This piece holds two antenna connections behind the body of a quadcopter and has to survive being knocked.

- Datum: the line between two rear posts, at the lower deck's top face; y aft, z up, in mm.
- Posts at x = ±16.3, 35 tall between two decks. They are 6 across at both ends and 5 from z = 7 to 28. The mount goes on from above before the upper deck.
- Video socket: right-angle SMA jack, 6.35 thread upward, 8 mm hexagonal flange below it, 3.2 barrel toward the nose, its axis 6 below the flange's upper face. It must not turn when an antenna is screwed on.
- Radio antenna: body 4 in diameter and 46 long, lying crosswise, replaceable by hand.
- From y = 21 to 28 a frame strip crosses below, with its top at z = 0; nothing may go under z = 0.
- Outdoors. 2,000 a year.

Knocks and push-on fits both call for something rubbery, so it is TPU. At 2,000 a year a mould pays, and the shape is drawn for one: it parts at z = 27, with 1 degree of draft on the outer walls.

Two sleeves, 11 mm outside, slide over the posts. Their bore is 5.7 mm at the parting plane and opens slightly both ways, so they grip the 6 mm upper ends and sit loosely at the bottom.

Two cheeks 4 mm thick reach back to a shelf 3 mm thick, stiffened by a 10 mm deep skirt. The jack passes up through the shelf at y = 25. A socket under the shelf, 8 mm deep, takes its hexagon and barrel and keeps it from turning.

Four clips hang from the shelf and hold the antenna at z = 6. Their 3.85 mm bore squeezes the 4 mm body, and a 3.3 mm throat lets it snap in from below. They end at z = 2.5, clear of the frame strip. The antenna comes in from behind that strip: between its rear edge and the clips' rear jaws there is 4.05 mm, just enough for the 4 mm body.

The model, in CadQuery:

```python
"""Tail mount. Sleeves on the rear standoffs, two cheeks, a shelf that keys the SMA socket and four clips for the antenna."""

import math
import cadquery as cq

STANDOFF_H = 35
TAIL_POST = (16.3, 99)
DRAFT = 1  # moulded, so its walls have draft
SLEEVE_D, TAIL_CHEEK_T, TAIL_CHEEK_L, TAIL_CHEEK_X, TAIL_PARTING = 11, 4, 23, 18, 27
SLEEVE_BORE, CLIP_BORE = 5.7, 3.85  # under size, to grip the standoffs and the antenna
SHELF_FROM, SHELF_TO, SHELF_HALF, SHELF_T, SKIRT_H, SKIRT_T = 16, 36, 16.5, 3, 10, 2.5
SMA_Y, SMA_D, SMA_FLATS, SMA_BARREL = 25, 6.35, 8, 3.2  # SMA bulkhead, 1/4-36 thread
KEY_WALL, KEY_H = 2.2, 8  # a socket under the shelf holds the jack by its hexagon and its barrel
CLIP_XS, CLIP_T, CLIP_L, CLIP_BOTTOM, CLIP_THROAT = (9.8, 14.7), 3, 10, 2.5, 3.3
ANTENNA_Y = 29
ANTENNA_H = 6
ANTENNA_D = 4


def pair(x, y):
    return [(x, y), (-x, y)]


def rounded(width, length, radius):
    return cq.Sketch().rect(width, length).vertices().fillet(radius)


def hexagon(flats):
    """Corners of a hexagon, the first on +x, from its width across flats."""
    radius = flats / 2 / math.cos(math.radians(30))
    angles = [math.radians(60 * i) for i in range(6)]
    return [(radius * math.cos(a), radius * math.sin(a)) for a in angles]


sleeves = pair(TAIL_POST[0], 0)
shelf_y = (SHELF_FROM + SHELF_TO) / 2

# cheeks and sleeves, drafted both ways from the parting plane
mount = cq.Workplane("XY", origin=(0, 0, TAIL_PARTING))
for depth in (STANDOFF_H - TAIL_PARTING, -TAIL_PARTING):
    mount = (
        mount.pushPoints(pair(TAIL_CHEEK_X, TAIL_CHEEK_L / 2))
        .placeSketch(rounded(TAIL_CHEEK_T, TAIL_CHEEK_L, 1.2))
        .extrude(depth, taper=DRAFT)
        .pushPoints(sleeves)
        .circle(SLEEVE_D / 2)
        .extrude(depth, taper=DRAFT)
    )

# shelf with its skirt
mount = (
    mount.pushPoints([(0, shelf_y)])
    .placeSketch(rounded(2 * SHELF_HALF, SHELF_TO - SHELF_FROM, 2))
    .extrude(-SKIRT_H, taper=DRAFT)
)
hollow = (
    cq.Workplane("XY", origin=(0, 0, TAIL_PARTING - SKIRT_H))
    .pushPoints([(0, shelf_y - SKIRT_T - 1)])
    .placeSketch(rounded(2 * (SHELF_HALF - SKIRT_T), SHELF_TO - SHELF_FROM + 2, 1))
    .extrude(SKIRT_H - SHELF_T, taper=DRAFT)
)
mount = mount.cut(hollow)

# socket for the SMA jack
under_shelf, reach = TAIL_PARTING - SHELF_T, SMA_Y - SHELF_FROM
key = (
    cq.Workplane("XY", origin=(0, SMA_Y, under_shelf))
    .polyline(hexagon(SMA_FLATS + 2 * KEY_WALL))
    .close()
    .extrude(-KEY_H, taper=DRAFT)
    .pushPoints([(0, -(reach - 0.5) / 2)])
    .rect(SMA_BARREL + 2 * KEY_WALL, reach - 0.5)
    .extrude(-KEY_H, taper=DRAFT)
)
flare = KEY_H * math.tan(math.radians(DRAFT / 2))  # the socket is widest at its mouth
socket = (
    cq.Workplane("XY", origin=(0, SMA_Y, under_shelf - KEY_H))
    .polyline(hexagon(SMA_FLATS + 2 * flare))
    .close()
    .extrude(KEY_H, taper=DRAFT / 2)
    .pushPoints([(0, -reach / 2)])
    .rect(SMA_BARREL + 2 * flare, reach + 2 * flare)
    .extrude(KEY_H, taper=DRAFT / 2)
)
mount = mount.union(key).cut(socket)

# antenna clips
clips = (
    cq.Workplane("XY", origin=(0, 0, under_shelf))
    .pushPoints([p for x in CLIP_XS for p in pair(x, ANTENNA_Y)])
    .rect(CLIP_T, CLIP_L)
    .extrude(-(under_shelf - CLIP_BOTTOM), taper=DRAFT)
)
clip_end = CLIP_XS[-1] + CLIP_T / 2
throat = (
    cq.Workplane("YZ", origin=(0, ANTENNA_Y, ANTENNA_H))
    .polyline([
        (-CLIP_THROAT / 2, 0),
        (-CLIP_THROAT / 2, -1.3),
        (-CLIP_THROAT, -2 * ANTENNA_D),
        (CLIP_THROAT, -2 * ANTENNA_D),
        (CLIP_THROAT / 2, -1.3),
        (CLIP_THROAT / 2, 0),
    ])
    .close()
    .extrude(clip_end, both=True)
)
antenna = (
    cq.Workplane("YZ", origin=(0, ANTENNA_Y, ANTENNA_H))
    .circle(CLIP_BORE / 2)
    .extrude(clip_end, both=True)
)
mount = mount.union(clips).cut(throat).cut(antenna)

# bores for the standoffs and the SMA thread
for depth in (STANDOFF_H - TAIL_PARTING, -TAIL_PARTING):
    mount = mount.pushPoints(sleeves).circle(SLEEVE_BORE / 2).cutBlind(depth, taper=-DRAFT / 2)
mount = mount.pushPoints([(0, SMA_Y)]).circle(SMA_D / 2 + 0.1).cutBlind(-SHELF_T)

result = mount
```
